Background: a rain sampler's lid hangs on swinging arms. This one carries the lid at one end and a counterweight at the other, and a link drives it. One pattern must serve both sides of the machine.

Distances are from the shaft's axis, along one straight line.

1. At 0: a shaft with a 12.03 mm square end, 14.7 mm long and turned to 15.95 mm across its corners, behind a shoulder. A screw and washer clamp the arm to that shoulder.
2. At 185 mm: an M6 screw holds the link's pivot.
3. At 515 mm: the lid's pivot, a 9.95 mm sleeve with 17.4 mm between collar and washer. It takes two bushes of 10 × 12 × 7 mm with 1 mm flanges.
4. At 320 mm the other way: a 1.56 kg weight on an M8 screw.
5. In a jam the link applies 82 N m; half leaves through the shaft, half through the lid.
6. Outdoors. The shop's mill takes 600 mm.
7. 200 a year.

All four connections lie on one line, so a straight flat bar will do: 6061-T6, 20 × 15 mm, with round ends, 855 mm overall. That is too long for the mill. The outline is therefore the same through the whole thickness, and the ends can be rounded on a router and the holes drilled in a jig.

The thickness follows from the lid's pivot: 17.4 less two 1 mm flanges leaves 15.4, so 15 mm gives 0.4 mm of end play. It also stands 0.3 mm proud of the shaft's square, so the screw clamps the arm.

The square hole is 12 mm with 1 mm corners, broached in line with the bar. The lid's end is reamed 12 mm for the bushes, with a 0.5 mm lead-in at both mouths. The link's hole is tapped M6 and the weight's is 9 mm.

Bending peaks at the square hole: 41 N m over 784 mm³ is 52 MPa, far below yield.

CAD program (FreeCAD, mm):

```python
"""Front arm."""

import FreeCAD as App
import Part
from FreeCAD import Vector

CLEAR = {2: 2.4, 3: 3.4, 4: 4.5, 5: 5.5, 6: 6.6, 8: 9, 10: 11}
LEAD_IN = 0.5
BAR_WIDTH, BAR = 20, 15
ARM, ARM_TAIL, ARM_PIN = 515, 320, 185
BUSH_SEAT = 12
SQUARE = 12


def lead_ins(diameter):
    """The cones that open both mouths of a hole through a bar."""
    r = diameter / 2
    return [
        Part.makeCone(r + LEAD_IN, r - LEAD_IN, 2 * LEAD_IN),
        Part.makeCone(r - LEAD_IN, r + LEAD_IN, 2 * LEAD_IN, Vector(0, 0, BAR - 2 * LEAD_IN)),
    ]


def seat(diameter):
    """A reamed hole through a bar, with a lead-in at both mouths."""
    return Part.makeCylinder(diameter / 2, BAR).multiFuse(lead_ins(diameter))


def round_ended_bar(tail, length, seats):
    """A bar from -tail to length, with bush seats at the places given."""
    r = BAR_WIDTH / 2
    outline = Part.Wire([
        Part.LineSegment(Vector(-tail, -r, 0), Vector(length, -r, 0)).toShape(),
        Part.Arc(Vector(length, -r, 0), Vector(length + r, 0, 0), Vector(length, r, 0)).toShape(),
        Part.LineSegment(Vector(length, r, 0), Vector(-tail, r, 0)).toShape(),
        Part.Arc(Vector(-tail, r, 0), Vector(-tail - r, 0, 0), Vector(-tail, -r, 0)).toShape(),
    ])
    bar = Part.Face(outline).extrude(Vector(0, 0, BAR))
    for x in seats:
        bar = bar.cut(seat(BUSH_SEAT).translated(Vector(x, 0, 0)))
    return bar


arm = round_ended_bar(ARM_TAIL, ARM, [ARM])

# for the front shaft
square = Part.makeBox(SQUARE, SQUARE, BAR, Vector(-SQUARE / 2, -SQUARE / 2, 0))
upright = [e for e in square.Edges if abs(e.BoundBox.ZLength - BAR) < 0.01]
arm = arm.cut(square.makeFillet(1, upright))
for cone in lead_ins(SQUARE):
    # the cone's seam is turned into a corner of the square, clear of the metal
    arm = arm.cut(cone.rotated(Vector(0, 0, 0), Vector(0, 0, 1), 45))

arm = arm.cut(Part.makeCylinder(6 / 2, BAR, Vector(ARM_PIN, 0, 0)))  # M6 for the link's pivot
arm = arm.cut(Part.makeCylinder(CLEAR[8] / 2, BAR, Vector(-ARM_TAIL, 0, 0)))

result = arm.removeSplitter()
Part.show(result)
```
